A notebook's optical drive slides into its bay towards -x and must lock by itself, then come free when a thumb moves a catch on the underside. Take the middle of the drive's notch as x 0, its side face as y 0 and the case's underside as z 0: the notch is 8.4 mm wide and 2.5 deep, from z 1.5 to 4.6. The 1.5 mm floor has a window of 8.4 x 10.4 mm round (0, -9.5), guides face each other at x -5.7 and 13.7, and a 5 mm boss at (9, -9.5) ends at z 3.8 under a screw head 8 mm across. A spring of 4 mm outside and 3.2 inside, 14 mm long as fitted, lies along y at x -10, z 3.6, with its fixed end at y -16.5, and pushes with 2.3 N. A 10 g jolt pulls the 0.2 kg drive with 20 N; the desk is 2 mm below the case. 100,000 a year.

It slides on painted metal without grease, so I mould it in acetal. The body is a plate 2.1 mm thick and 19 wide, with 0.2 mm of play to each guide and under the screw head. A slot of 8 x 5.3 mm round the 5 mm boss gives 3 mm of travel and stops it at both ends.

The bolt reaches 2 mm into the notch, so the travel clears it by 1 mm. Its +x side is a ramp, which the incoming drive pushes aside; its -x side is square and holds against a pull. At the drive's face the bolt is 7 x 2.1 mm, and 20 N shears it with only 1.4 MPa. A 2.8 mm peg, 8 mm long, keeps the spring in line. The thumb pad fills the window's width, and its three ribs stand 0.3 mm below the case, well clear of the desk.

The part in CadQuery (millimetres):

```python
"""Bay release. Its origin lies on the drive's side, under the bolt."""

import cadquery as cq

FLOOR = 1.5
DRIVE_Y = 43.5
DRIVE_W = 128
DRIVE_FRONT = DRIVE_Y - DRIVE_W / 2
RELEASE, RELEASE_TRAVEL, RELEASE_BOLT, RELEASE_TOP = (118, DRIVE_FRONT), 3, 2, 3.6  # slider in the underside that frees the drive
RELEASE_SCREW, RELEASE_SPRING = (RELEASE[0] + 9, RELEASE[1] - 9.5), (RELEASE[0] - 10, RELEASE[1] - 2.5)


def pads(places, w, d, z0, z1, r=0):
    """Rectangular pads from level z0 to level z1 at each place, with upright edges rounded by r."""
    shape = cq.Workplane("XY", origin=(0, 0, z0)).pushPoints(places).rect(w, d).extrude(z1 - z0)
    return shape.edges("|Z").fillet(r) if r else shape


screw, spring = ((x - RELEASE[0], y - RELEASE[1]) for x, y in (RELEASE_SCREW, RELEASE_SPRING))

release = (
    cq.Workplane("XY", origin=(0, 0, FLOOR))
    .polyline([(-5.5, -15), (13.5, -15), (13.5, -0.5), (4, -0.5), (-1, RELEASE_BOLT), (-4, RELEASE_BOLT), (-4, -0.5), (-5.5, -0.5)])
    .close()
    .extrude(RELEASE_TOP - FLOOR)  # the drive pushes the bolt's ramp aside
    .edges("|Z")
    .fillet(0.4)
)
release = release.union(pads([(spring[0] + 1.5, spring[1] + 1)], 8, 2, FLOOR, 2 * RELEASE_TOP - FLOOR))
release = release.union(
    cq.Workplane("XZ", origin=(*spring, RELEASE_TOP)).circle(1.4).extrude(8)  # guides the spring
)
release = release.union(pads([(0, -8)], 8, 7, FLOOR, 0.3, 0.8))  # thumb pad
release = release.union(pads([(0, -8 + 2.5 * k) for k in (-1, 0, 1)], 6, 1, 0.3, -0.3))
release = release.cut(pads([(0, -8)], 5, 4, RELEASE_TOP, 2.1, 0.5))
release = release.cut(
    cq.Workplane("XY", origin=(0, 0, FLOOR))
    .center(screw[0], screw[1] + RELEASE_TRAVEL / 2)
    .slot2D(5 + RELEASE_TRAVEL, 5.3, 90)
    .extrude(RELEASE_TOP)
)

result = release
```
